We need 100 right-hand body shells a year for a petrol survey drone, exposed to fuel spills and 60 °C sun; x runs from the centre plane, y aft and z up, in mm. The shell meets its left half at x 0, ends at a firewall at y 714 that brings 140 N of thrust, and encloses a tank 214 wide and 114 high (y -38 to 315, centre z 337) and batteries 204 wide (y -399 to -203, z 356 to 427). Through it pass a 36 wing sleeve at y 131, z 414, leads spread over 52 at 187, 412, a 15 socket at 234, 410, two 22 legs rising 40° inward from (-265, -430, 8) and (-265, 245, 8), raked 8.6° towards each other, their M5 bolts from below, three 6.35 aerial jacks on the crown (y -76, 231, 655), a 4 pitot tube at z 365 and, on the keel at y 280, the tank's 5 drain hose; hatches occupy y -758 to -112 and 338 to 612 above, -215 to -65 below.

Petrol crazes polycarbonate, so I use PET, 1.5 mm thick. A hundred shells don't justify an injection mould of this size; sheet formed in a hollow tool gives a true outer face, and a router cuts the openings.

Splitting at the centre plane lets the half leave its tool sideways without an undercut. The body is widest over the batteries, 156 mm from the centre, and tapers to the firewall. Sections a little squarer than an ellipse fit round the boxy tank and packs with less height.

The sleeve gets a 39 mm hole and the socket 18 mm, 1.5 mm clear all round, so neither bears on the edge of the thin shell. Leg holes are 22.6 mm. Holes of 11 mm let a hex key reach the leg bolts; the front one cuts into the seam. Along the keel, six half-round notches form 6 mm holes with the left half: five are open drains, and the one at y 280 passes the tank's drain hose. Hatch openings are 0.3 mm larger all round than their nominal outlines.

The part in FreeCAD (millimetres):

```python
"""Starboard fuselage."""

import math
import FreeCAD as App
import Part
from FreeCAD import Vector

X, Y, Z = Vector(1, 0, 0), Vector(0, 1, 0), Vector(0, 0, 1)
SPLIT = 0.08  # half of the glue line between two shells
SEAM = 0.3  # gap on each side of a hatch's or cover's seam
FUSELAGE = [(y, half, top, bottom, (top + bottom) / 2, full) for y, half, top, bottom, full in (
    # y, half width, top, bottom, fullness (2 is an ellipse)
    (-882, 0, 305, 305, 2), (-868, 28, 330, 281, 2), (-820, 64, 364, 254, 2.05), (-740, 103, 404, 232, 2.1),
    (-600, 141, 458, 214, 2.25), (-400, 156, 494, 208, 2.4), (-200, 154, 497, 209, 2.6), (0, 146, 478, 212, 2.8),
    (200, 134, 453, 219, 2.8), (400, 112, 434, 238, 2.8), (600, 82, 413, 262, 2.5), (740, 56, 392, 283, 2.3))]
FUSELAGE_WALL, FUSELAGE_END, FUSELAGE_STEP = 1.5, 714, 45
FRONT_HATCH = [(-758, 540, 0), (-758, 358, 30), (-480, 420, 900), (-112, 438, 55), (-112, 540, 0)]  # y, z, corner radius
REAR_HATCH = [(338, 480, 0), (338, 400, 25), (612, 378, 20), (612, 480, 0)]
CAMERA_Y = -140
BELLY_HATCH = [(CAMERA_Y + 75, 170, 0), (CAMERA_Y + 75, 226, 18), (CAMERA_Y - 75, 226, 18), (CAMERA_Y - 75, 170, 0)]
HATCHES = (FRONT_HATCH, REAR_HATCH, BELLY_HATCH)
GNSS_Y = (-76, 655)
WHIP_Y = 231
SMA_HOLE = 6.5
PITOT_Z, PITOT_TIP, PITOT_D = 365, -873, 4
DRAIN_D = 6
MAIN_FRAME_Y = -49
CRADLE_FRAME_Y = 96
REAR_LEG_FRAME_Y, TAIL_FRAME_Y = 218, 322
ENGINE_FRAME_Y = 560
DRAIN_Y = [y + 12 for y in (MAIN_FRAME_Y, CRADLE_FRAME_Y, REAR_LEG_FRAME_Y, TAIL_FRAME_Y, ENGINE_FRAME_Y)]  # the low point of each bay
VENT_Y = 280
FOOT_X, FRONT_FOOT_Y, REAR_FOOT_Y, ANKLE_Z, SPLAY, RAKE = 265, -430, 245, 8, 40, 8.6
LEG_D = 22
SOCKET_ALONG = 321
SOCKET_HALF = 16
WING = App.Placement(Vector(150, -4, 411), App.Rotation(X, -1.5) * App.Rotation(Y, 1.5))  # 1.5 deg of incidence, 1.5 deg of droop
JOINER_YZ = (135, 5.5)
REAR_TUBE_YZ = (238, 4.5)
REAR_SOCKET_D = 15
SLEEVE_D = 36
SLEEVE_HOLE = 39
PLUG = (13, 64, 20)
ROOT_PLUG_YZ = (191, 5)


def block(x0, x1, y0, y1, z0, z1):
    return Part.makeBox(x1 - x0, y1 - y0, z1 - z0, Vector(x0, y0, z0))


def pin(d, z0, z1):
    return Part.makeCylinder(d / 2, z1 - z0, Vector(0, 0, z0))


def closed_curve(points):
    count = len(points)
    spline = Part.BSplineCurve()
    spline.interpolate(Points=points, PeriodicFlag=True, Parameters=[k / count for k in range(count + 1)])
    return spline.toShape()


ALONG_Y = App.Rotation(Vector(0, 1, 1), 180)


def blend(rows, y):
    """A hull's sizes at y, on smooth curves through its rows that close round at the nose."""
    s = [math.sqrt(r[0] - rows[0][0]) for r in rows]
    v = math.sqrt(max(y - rows[0][0], 0))
    k = min(sum(a <= v for a in s) - 1, len(s) - 2)
    h = s[k + 1] - s[k]
    t = (v - s[k]) / h

    def slope(i, c):
        p, q = ((rows[j + 1][c] - rows[j][c]) / (s[j + 1] - s[j]) for j in (max(i - 1, 0), min(i, len(s) - 2)))
        return 2 * p * q / (p + q) if p * q > 0 else 0

    return [(1 - t) ** 2 * ((1 + 2 * t) * rows[k][c] + t * h * slope(k, c)) + t * t * ((3 - 2 * t) * rows[k + 1][c] + (t - 1) * h * slope(k + 1, c)) for c in range(1, 6)]


def hull_row(rows, y, inset=0.0):
    """Half width, top, bottom, widest line and fullness at y, `inset` under the outer face."""
    near = [(blend(rows, y + inset * math.sin(a)), inset * math.cos(a)) for a in (math.radians(d) for d in range(-84, 85, 6))] if inset else [(blend(rows, y), 0)]
    least, most = (min, max) if inset >= 0 else (max, min)
    return (least(r[0] - d for r, d in near), least(r[1] - d for r, d in near), most(r[2] + d for r, d in near), *blend(rows, y)[3:])


def hull_point(row, angle):
    half, top, bottom, mid, full = row
    c, s = math.cos(math.radians(angle)), math.sin(math.radians(angle))
    r = (abs(c) ** full + abs(s) ** full) ** (-1 / full)
    return half * r * c, mid + (top - mid if s > 0 else mid - bottom) * r * s


def hull_stations(rows, inset, step):
    nose, end = rows[0][0] + inset, rows[-1][0] - 6
    stations = [nose + d for d in (0.2, 0.9, 2.2, 4.5, 8, 13, 20, 29, 41, 56, 75, 100, 130, 165) if d < 4 * step]
    count = round((end - stations[-1]) / step)
    return stations + [stations[-1] + (end - stations[-1]) * k / count for k in range(1, count + 1)]


def hull(rows, inset, step, seam):
    """The body lofted through a hull's sections; seam: the angle at which each section starts."""
    sections = []
    for y in hull_stations(rows, inset, step):
        row = hull_row(rows, y, inset)
        sections.append(Part.Wire([closed_curve([Vector(x, y, z) for x, z in (hull_point(row, seam + 360 * k / 32) for k in range(32))])]))
    return Part.makeLoft(sections, True, False, False, 8)


def fuselage(inset=0.0, seam=180):
    return hull(FUSELAGE, inset, FUSELAGE_STEP, seam)


def on_fuselage(y, angle):
    """A place on the fuselage's outer face, with z pointing out of it."""
    def at(y, angle):
        x, z = hull_point(hull_row(FUSELAGE, y), angle)
        return Vector(x, y, z)
    along, across = at(y + 1, angle) - at(y - 1, angle), at(y, angle - 0.5) - at(y, angle + 0.5)
    return App.Placement(at(y, angle), App.Rotation(Vector(-1, 0, 0), along, across.cross(along), "ZXY"))


def rounded_outline(corners, grow=0.0):
    """A hatch's outline in side view, (y, z), grown all round; the corners run counterclockwise."""
    points = [Vector(-200, y, z) for y, z, radius in corners]
    count = len(points)
    spans = []
    for k in range(count):
        radius = corners[k][2]
        before = (points[k] - points[k - 1]).normalize()
        after = (points[(k + 1) % count] - points[k]).normalize()
        out = before.cross(X) + after.cross(X)
        corner = points[k] + out * (2 * grow / out.dot(out))
        if radius:
            radius += grow if before.cross(after).x > 0 else -grow
            half = before.getAngle(after) / 2
            reach = radius * math.tan(half)
            middle = corner + (after - before).normalize() * (radius / math.cos(half) - radius)
            spans.append((corner - before * reach, middle, corner + after * reach))
        else:
            spans.append((corner,))
    edges = []
    for k, span in enumerate(spans):
        if len(span) == 3:
            edges.append(Part.Arc(*span).toShape())
        edges.append(Part.LineSegment(span[-1], spans[(k + 1) % count][0]).toShape())
    return Part.Face(Part.Wire(edges))


def across(corners, grow=0.0):
    """That outline, carried right across the fuselage."""
    return rounded_outline(corners, grow).extrude(Vector(400, 0, 0))


HIPS = [App.Placement(Vector(FOOT_X, FRONT_FOOT_Y, ANKLE_Z), App.Rotation(Y, -SPLAY) * App.Rotation(Z, 180)),
        App.Placement(Vector(FOOT_X, REAR_FOOT_Y, ANKLE_Z), App.Rotation(Y, -SPLAY))]
LEGS = [hip * App.Placement(Vector(), App.Rotation(X, RAKE)) for hip in HIPS]
LEG_HOLE_AT = SOCKET_ALONG / math.cos(math.radians(RAKE))
LEG_BOLTS = [leg * App.Placement(Vector(0, 0, LEG_HOLE_AT), App.Rotation(Y, way * 90)) * App.Placement(Vector(0, 0, SOCKET_HALF), App.Rotation())
             for leg, way in zip(LEGS, (1, -1))]
BOLT_WAY = (11, 12, 70)  # through the belly to each leg's bolt: diameter, from, to
ANTENNAS = [on_fuselage(y, 90) for y in (*GNSS_Y, WHIP_Y)]
PITOT = App.Placement(Vector(0, PITOT_TIP, PITOT_Z), ALONG_Y)
DRAINS = [on_fuselage(y, 270) for y in (*DRAIN_Y, VENT_Y)]
LEAD_WINDOW = (PLUG[1] - 8, PLUG[0] + 2, 5.5)


def fuselage_half():
    part = fuselage().common(block(SPLIT, 200, -900, FUSELAGE_END, 150, 550))
    part = part.cut(fuselage(FUSELAGE_WALL))
    part = part.cut([across(hatch, SEAM) for hatch in HATCHES])
    part = part.cut(wing_openings())
    return part.cut([pin(d, z0, z1).transformed(at.toMatrix()) for at, d, z0, z1 in fuselage_holes()])


def wing_openings(x=123, gap=(SLEEVE_HOLE - SLEEVE_D) / 2):
    """For the joiner sleeve, the wing's leads and the rear socket where they pass x."""
    sleeve, leads, socket = [WING.multVec(Vector(x - WING.Base.x, *yz)) for yz in (JOINER_YZ, ROOT_PLUG_YZ, REAR_TUBE_YZ)]
    openings = [Part.makeCylinder(d / 2 + gap, 200, Vector(0, at.y, at.z), X) for at, d in ((sleeve, SLEEVE_D), (socket, REAR_SOCKET_D))]
    width, height, radius = LEAD_WINDOW
    window = [(leads.y + i * width / 2, leads.z + j * height / 2, radius) for i, j in ((-1, -1), (1, -1), (1, 1), (-1, 1))]
    return openings + [across(window)]


def fuselage_holes():
    """Place, diameter, and from where to where along the place's z: legs, their bolts, antennas, drains and pitot."""
    return [*[(leg, LEG_D + 0.6, SOCKET_ALONG - 62, SOCKET_ALONG - 7) for leg in LEGS], *[(at, *BOLT_WAY) for at in LEG_BOLTS],
            *[(at, SMA_HOLE, -6, 4) for at in ANTENNAS], *[(at, DRAIN_D, -6, 4) for at in DRAINS], (PITOT, PITOT_D + 0.1, 44, 68)]


result = fuselage_half().mirror(Vector(0, 0, 0), X)
Part.show(result)
```
